Please design the crank that turns the left knee. It sits on a drive beside the hip and pulls a long link down to the shin.

Datum: the drive's output face and axis.

- Output: six M6 threads on a 58 circle at 0, 60, 120 degrees and so on, which start 9 mm behind the face; a 6 mm dowel on the same circle at 90 degrees; a 20 mm hub standing 2 proud.
- Cable: the drive's 5 mm cable comes in along the axis, through a 14 mm sleeve that reaches 14 mm off the face. Keep its way open.
- Link: its bushed eye, bore 14, runs 40 mm from the axis at 210 degrees. The link is 10 thick and lies from 9 to 19 mm off the face. It must not slip off.
- The thigh's other wall is 22 mm off the face. The room round the axis has a radius of 66, but only 53 within 3 mm of the face.

The drive gives 220 N m at peak. The link pulls or pushes with up to 7.7 kN while the crank swings through 130 degrees. Yearly need: 300.

The link lies beside the crank, so its pin has to overhang, and that decides the material. The link's middle is 5.5 mm from the pin's root: 7,700 N × 5.5 mm / 269 mm³ = 157 MPa in a 14 mm pin. Quenched and tempered 42CrMo4 bears that, and the pin can be ground for the bush. I mill crank and pin from one bar, so there is no joint to work loose.

The plate is 8 mm thick, which leaves 1 mm to the link. The screw heads are therefore sunk flush. The hub's radius of 38 mm almost reaches the pin's axis, so hardly any arm is left to bend. The pin stands midway between two screws and clears their heads.

A shoulder 0.5 mm high keeps the link off the plate. The pin is 10.7 mm long, has a lead-in for the bush, and is tapped M3 for a retaining washer.

The part in FreeCAD (millimetres):

```python
"""Knee crank left."""

import math
import FreeCAD as App
import Part
from FreeCAD import Vector

CLEAR = {2: 2.4, 2.5: 2.9, 3: 3.4, 4: 4.5, 5: 5.5, 6: 6.6, 8: 9}  # ISO 273, medium
LEAD_IN = 0.4
UP = Vector(0, 0, 1)
DOWN = Vector(0, 0, -1)


def polar(r, angle, z=0):
    return Vector(r * math.cos(math.radians(angle)), r * math.sin(math.radians(angle)), z)


def belt(r0, r1, distance, angle):
    """The outline of a belt laid round a wheel at the origin and a smaller one at a distance and angle from it."""
    centre = polar(distance, angle)
    spread = math.degrees(math.acos((r0 - r1) / distance))
    a0, b0 = polar(r0, angle + spread), polar(r0, angle - spread)
    a1, b1 = centre + polar(r1, angle + spread), centre + polar(r1, angle - spread)
    edges = [
        Part.Arc(a0, polar(r0, angle + 180), b0).toShape(),
        Part.LineSegment(b0, b1).toShape(),
        Part.Arc(b1, centre + polar(r1, angle), a1).toShape(),
        Part.LineSegment(a1, a0).toShape(),
    ]
    return Part.Face(Part.Wire(edges))


def coned(at, into, d, depth, mouth):
    """A hole with a 90 degree mouth."""
    hole = Part.makeCylinder(d / 2, depth, at, into)
    return hole.fuse(Part.makeCone(mouth / 2, d / 2, (mouth - d) / 2, at, into))


def countersunk(at, into, size, depth):
    return coned(at, into, CLEAR[size], depth, 2.24 * size)  # ISO 10642


def seat(at, into, d, depth):
    return coned(at, into, d, depth, d + 2 * LEAD_IN)


SIX = range(0, 360, 60)
DOWELS = (90, 270)
PRESS = 0.01

# The large drive
PROUD = 3  # output face ahead of the housing
HUB = 20
OUTPUT = (6, 58)  # thread, bolt circle
DOWEL = 6


def output_seat(t):
    """Pilot bore, dowel holes and screw holes in a wall t thick that lies against the output. The one dowel takes either hole; the other stays empty."""
    size, pcd = OUTPUT
    tools = [seat(Vector(0, 0, 0), UP, HUB, t)]
    tools += [Part.makeCylinder(DOWEL / 2 + PRESS, t, polar(pcd / 2, a)) for a in DOWELS]
    tools += [countersunk(polar(pcd / 2, a, t), DOWN, size, t) for a in SIX]
    return tools


PLATE_X = 19
KNEE_CRANK = 40
CRANK_T = 8
LINK_X = 2
LINK_T = 10
CRANK_PIN_D = 14
CRANK_SHOULDER, CRANK_PIN_LENGTH = PLATE_X - PROUD - LINK_X - LINK_T / 2 - 0.5, LINK_T + 0.7
CRANK_PIN_ANGLE = -150


def make_knee_crank():
    """One piece with its overhung pin, which has a lead-in for the link's bush."""
    pin, end = CRANK_PIN_D - PRESS, CRANK_SHOULDER + CRANK_PIN_LENGTH

    def on_pin(z):
        return polar(KNEE_CRANK, CRANK_PIN_ANGLE, z)

    crank = belt(38, 11, KNEE_CRANK, CRANK_PIN_ANGLE).extrude(Vector(0, 0, CRANK_T))
    for tool in output_seat(CRANK_T):
        crank = crank.cut(tool)
    shoulder = Part.makeCylinder(CRANK_PIN_D / 2 + 3, CRANK_SHOULDER - CRANK_T, on_pin(CRANK_T))
    shank = Part.makeCylinder(pin / 2, CRANK_PIN_LENGTH - 1, on_pin(CRANK_SHOULDER))
    lead_in = Part.makeCone(pin / 2, (pin - 0.5) / 2, 1, on_pin(end - 1))
    crank = crank.fuse(shoulder).fuse(shank).fuse(lead_in)
    crank = crank.cut(Part.makeCylinder(3 / 2, 9, on_pin(end), DOWN))
    return crank.removeSplitter()


result = make_knee_crank()
Part.show(result)
```
